The tail of our swimming inspection vehicle carries two thrusters that must not strike a pipe wall. Please design the guard round them, 10 a year, for fresh water.

Coordinates: x from the centreline, y aft, z up. The nozzles are 140 mm across, centred at x ±76, z 232, and end at y 1035. Ahead of them the vehicle's side rails, at z 314, stand out to x ±251 as far aft as y 800. Two side frames have their outer faces at x ±103. Each offers a hole for an M8 bolt at y 687, z 120, and a clamp 16 mm long at y 784, z 120, which will be shaped to suit your guard. The tether leaves over the stern; at y 1175 its underside is at z 305.

Expect a 250 N knock from the side at the far end. Keep forward of y 1250, and leave the thrusters free to drop out downward once the guard is off.

The guard is one 316 tube, 15.9 × 2.4 mm, bent at four corners on a 40 mm radius. Two legs run aft at z 120, 34 mm below the nozzles, rise at y 1175 and join in a cross bar at z 285. The tether clears the bar by 12 mm.

The nozzles stand out 27 mm beyond the legs. The side rails make up for that: a flat wall that touches a rail and the guard's end passes the nozzles by over 20 mm. An edge that juts from the wall can still reach them.

Bending is worst where the clamps hold the legs, so the tube stays round there. If both legs share the knock, each sees 125 N × 383 mm = 48 N m, or 160 MPa on 300 mm³; yield is 205. An uneven share comes closer to that, so I'd test it. A harder knock bends the tube.

Only the front ends are pressed flat, to 4.8 mm, and each has one M8 hole. They lie on the frames and just pin the guard.

The uprights and the bar stand partly in the jets, 132 mm behind the nozzles, and cost some thrust. Two 3 mm cross holes let water in at z 175. The bar and the tops of the uprights lie above them and would keep some 40 ml of air, so a third 3 mm hole, in the top of the bar at its middle, lets that out and the tube floods fully. A slack tether can lie on this hole, so its edge must be rounded smooth after drilling; the model shows it sharp.

The part in build123d (millimetres):

```python
"""Stern guard. Runs under the stern nozzles and across behind them."""

import functools
import math
from typing import NamedTuple
from build123d import *

UP = (0, 0, 1)
PORT = (1, 0, 0)
STARBOARD = (-1, 0, 0)
CLEARANCE = {2: 2.4, 2.5: 2.9, 3: 3.4, 4: 4.5, 5: 5.5, 6: 6.6, 8: 9}
BAY_X = 88
SIDE_T = 15
SIDE_X = BAY_X + SIDE_T
TUBE_D = 15.875
TUBE_WALL = 2.4
RAIL_BEND_R = 40
DRAIN_D, DRAIN_AT = 3, 55  # holes that let the tube flood, and the cross holes' distance from the corners of the first and the last bend
FLAT_T, FLAT_W, FLAT_TAPER = 2 * TUBE_WALL, math.pi * (TUBE_D - TUBE_WALL) / 2 + TUBE_WALL, 1.2 * TUBE_D
ONE_BOLT = (13,)
FLAT_END = 13
STERN_YS, STERN_ZS = (674, 1175), (120, 285)


class Bore(NamedTuple):
    """A hole from "at" along "along". A tapped one has the size d over its thread and the tap drill's size below."""

    at: tuple
    along: tuple
    d: float
    depth: float
    thread: float = 0
    pitch: float = 0
    sink: float = 0
    seat: tuple = (0, 0)
    through: bool = True
    reamed: bool = False

    @property
    def core(self):
        return round(self.d - self.pitch + 0.001, 2 if self.d < 3 else 1) if self.thread else self.d


def clear(at, along, m, depth, sunk=False, seat=(0, 0)):
    """A clearance hole for a metric screw; countersunk to ISO 10642, or counterbored."""
    return Bore(at, along, CLEARANCE[m], depth, sink=2.24 * m * sunk, seat=seat)


def mirrored(half):
    return [*half, *((-c[0], *c[1:]) for c in reversed(half))]


def drill(bores):
    """Cuts the holes out of the piece that is being built."""
    tools = []
    for b in bores:
        wall = [(b.core / 2, b.depth), (0, b.depth + (0 if b.through else 0.3 * b.core))]
        if 0 < b.thread < b.depth:
            wall = [(b.d / 2, b.thread), (b.core / 2, b.thread), *wall]
        elif b.thread:
            wall[0] = (b.d / 2, b.depth)
        if b.seat[0]:
            mouth = [(b.seat[0] / 2, 0), (b.seat[0] / 2, b.seat[1]), (b.d / 2, b.seat[1])]
        else:
            mouth = [(b.sink / 2, 0), (b.d / 2, (b.sink - b.d) / 2)] if b.sink else [(b.d / 2, 0)]
        face = Face(Wire.make_polygon([(r, 0, z) for r, z in [(0, 0), *mouth, *wall]]))
        tools.append(Solid.revolve(face, 360, Axis.Z).moved(Location(Plane(b.at, z_dir=b.along))))
    add(tools, mode=Mode.SUBTRACT)


class Rail(NamedTuple):
    """The corners of a tube's centre line; for each end the side that it is pressed flat toward, or None."""

    corners: list
    radius: float
    pressed: tuple = (None, None)
    bolts: tuple = ONE_BOLT


STERN_HALF = [(SIDE_X + TUBE_D / 2, y, z) for y, z in ((STERN_YS[0], STERN_ZS[0]), (STERN_YS[1], STERN_ZS[0]), (STERN_YS[1], STERN_ZS[1]))]
STERN_GUARD = Rail(mirrored(STERN_HALF), RAIL_BEND_R, (STARBOARD, PORT))


def drains(rail):
    """The middle and the level direction of the two cross holes."""
    for corner, toward in (rail.corners[1:3], rail.corners[-2:-4:-1]):
        way = (Vector(toward) - Vector(corner)).normalized()
        yield Vector(corner) + way * DRAIN_AT, way.cross(Vector(UP)).normalized() if abs(way.Z) < 0.99 else Vector(PORT)


@functools.cache
def flat_end(flat, bolts):
    """A tube's end along z, pressed shut against its +x side."""
    middle = (TUBE_D - FLAT_T) / 2

    def oval(share, wall):
        thick, wide = FLAT_T + (TUBE_D - FLAT_T) * share - 2 * wall, FLAT_W + (TUBE_D - FLAT_W) * share - 2 * wall
        with BuildSketch(Plane.XY.offset(flat + FLAT_TAPER * share)) as sketch:
            with Locations((middle * (1 - share), 0)):
                SlotOverall(wide, thick, rotation=90) if share < 1 else Circle(wide / 2)
        return sketch.sketch

    with BuildPart() as part:
        extrude(oval(0, 0), -flat)
        loft([oval(0, 0), oval(1, 0)])
        loft([oval(0.1, TUBE_WALL), oval(1, TUBE_WALL)], mode=Mode.SUBTRACT)
        drill([clear((TUBE_D / 2, 0, a), (-1, 0, 0), 8, FLAT_T) for a in bolts])
    return part.part


rail = STERN_GUARD

corners, flat = [Vector(c) for c in rail.corners], rail.bolts[-1] + FLAT_END
ends = []
for k, near, side in zip((0, -1), (1, -2), rail.pressed):
    if side:
        ends.append(Plane(corners[k], x_dir=side, z_dir=corners[near] - corners[k]))
        corners[k] += ends[-1].z_dir * (flat + FLAT_TAPER)
with BuildPart() as part:
    with BuildLine() as line:
        FilletPolyline(*corners, radius=rail.radius)
    with BuildSketch(Plane(corners[0], z_dir=corners[1] - corners[0])):
        Circle(TUBE_D / 2)
        Circle(TUBE_D / 2 - TUBE_WALL, mode=Mode.SUBTRACT)
    sweep(path=line.wire())
    for end in ends:
        add(flat_end(flat, rail.bolts).moved(end.location))
    drill([*[Bore(at - across * TUBE_D, across, DRAIN_D, 2 * TUBE_D) for at, across in drains(rail)],
           Bore((0, STERN_YS[1], STERN_ZS[1]), UP, DRAIN_D, TUBE_D)])  # the last lets the air out of the bar; round its edge, as the tether can lie on it

result = part.part
```
